Two cameras ride on top of a robot's wrist, and they need one housing. The zoom camera is 26 mm in diameter and 55 mm long and looks forward over the main gripper. The other is 16 mm in diameter, 18 mm long inside, and looks backward over the second gripper.

The housing stands on a flat surface 57 mm wide. A raised saddle there is 14 mm long, 43.6 mm wide and 7 mm high, with an M3 thread in each side, 3.5 mm above the surface. Measured from the saddle's middle, the surface runs 99 mm forward and 98 mm back, and the cables come up through a bushed 12 mm hole 45 mm behind it. The bush is open round the cables, and the wrist's electronics lie below it.

Expect knocks against door frames and car sills, rain and hosing. The cameras are sealed units. We build 120 a year.

Knocks decide the wall: I mill the housing from a 6061 block, open at the bottom, with 3 mm sides and a 3 mm roof that thickens over the rear camera. At 120 a year that needs no tool. It is 50 mm wide, so the sides slip over the saddle with 0.2 mm to spare, and one M3 screw through each side holds it. The housing has no gasket, and hosed water that got in would run down the cable hole. So I have both cameras glued into their bores with epoxy, all the way round, and the foot and both screw heads laid in sealant that stays soft. The housing still comes off with its two screws, and goes back in fresh sealant. A camera that fails is changed together with the housing.

It is 114 mm long, from 51 mm ahead of the saddle's middle to 63 mm behind, which covers the cable hole. The zoom camera's axis lies 26 mm above the surface. There the camera passes 6 mm over the saddle and stays 4 mm under the roof. Its bore is 26.1 mm, in a 4 mm front wall. The rear camera needs less height and sits at 16 mm, in a 16.1 mm bore through a 5 mm wall.

That lets the roof slope down over the last 15 mm, so there is no high rear corner to catch on a sill. A band 1.5 mm deep is cut into each side, which leaves 1.5 mm of wall there.

CAD program (CadQuery, mm):

```python
"""Camera head. x runs backward from its front face, with the saddle's middle at x = 51; z = 30 is the surface that it stands on.
Against water, both cameras are glued into their bores, and the foot and both screw heads are laid in soft sealant."""

import cadquery as cq

BODY_H = 60
HEAD_X, HEAD_W, HEAD_TOP, HEAD_BAND = (0, 114), 50, 76, (42, 60)
CLEAR = {2: 2.4, 2.5: 2.9, 3: 3.4, 4: 4.5, 5: 5.5, 6: 6.6}


def block(x0, x1, y0, y1, z0, z1):
    return cq.Workplane("XY", origin=(x0, y0, z0)).box(x1 - x0, y1 - y0, z1 - z0, centered=False)


SADDLE = (44, 58, 21.8, 7)
HEAD_SCREW = (sum(SADDLE[:2]) / 2, BODY_H / 2 + 3.5)
ZOOM_Z, BACK_CAMERA_Z = 56, 46

(x0, x1), base, w = HEAD_X, BODY_H / 2, HEAD_W / 2
head = (
    cq.Workplane("XZ")
    .polyline([(x0, base), (x1, base), (x1, HEAD_TOP - 15), (x1 - 15, HEAD_TOP), (x0 + 3, HEAD_TOP), (x0, HEAD_TOP - 3)])
    .close()
    .extrude(w, both=True)
)
head = head.cut(block(x0 + 4, x1 - 18, 3 - w, w - 3, base, HEAD_TOP - 3).edges("|Z").fillet(6.5))
head = head.cut(block(x1 - 40, x1 - 5, 3 - w, w - 3, base, HEAD_TOP - 17).edges("|Z").fillet(6.5))
for y in (-w, w - 1.5):
    head = head.cut(block(*HEAD_BAND, y, y + 1.5, base + 8, HEAD_TOP))
head = head.cut(cq.Workplane("XZ").center(*HEAD_SCREW).circle(CLEAR[3] / 2).extrude(w, both=True))
head = head.cut(cq.Workplane("YZ", origin=(x0, 0, ZOOM_Z)).circle(26.1 / 2).extrude(5))
head = head.cut(cq.Workplane("YZ", origin=(x1 - 6, 0, BACK_CAMERA_Z)).circle(16.1 / 2).extrude(6))

result = head
```
